The jaw of a robot's hand is a hollow nylon piece with a hole in its sloping back, left from its making. The hole has to be closed against dust, and the back rubs along cartons as the hand pushes in between them.

Measure along the slope from its upper edge:
- The flat back is 92 mm long. It is about 92 wide at the top and 87 at 27 mm, then tapers to a blunt tip 14 wide.
- The hole is 24 mm across, on the centre line, 40 mm down.
- Whatever goes on top adds to the hand's thickness, so keep it under 4 mm.

It carries no load but rubbing and knocks. The need is 100 a year.

A flat plate glued over the hole closes it without screws in a thin hollow wall. I print it in PA12, the jaw's own plastic: it wears well against board, swells and shrinks with the jaw, and needs no tool at 100 a year.

The plate is 3 mm thick. It is 90 long and about 83 across at its widest, so it stays within the back, and around the hole it leaves a broad gluing face on every side. It tapers to the tip as the jaw does.

All outer edges have a chamfer of 2.5 mm. Without it, a square step would catch on carton edges and flaps as the hand slides in or out. The corners in plan are rounded from 6 to 20 mm for the same reason.

A chamfer of half the thickness isn't enough: below it the edge would still stand square for 1.5 mm, and a flap that lies against the jaw could catch there. At 2.5 mm only 0.5 mm is left, and along that the glue is wiped to a fillet when the plate is put on.

The model, in CadQuery:

```python
"""Jaw plate."""

import cadquery as cq

PLATE_T = 3


def make_jaw_plate():
    half = [(34, 0), (44, -22), (7, -90)]
    outline = [*half, *((-x, z) for x, z in reversed(half))]
    return (
        cq.Workplane("XZ")
        .polyline(outline)
        .close()
        .extrude(PLATE_T)
        .edges("|Y")
        .edges("not (<X or >X)")
        .fillet(6)
        .edges("|Y")
        .edges("<X or >X")
        .fillet(20)
        .faces("<Y")
        .edges()
        .chamfer(2.5)       # a fillet of glue covers the edge that is left
    )


result = make_jaw_plate()
```
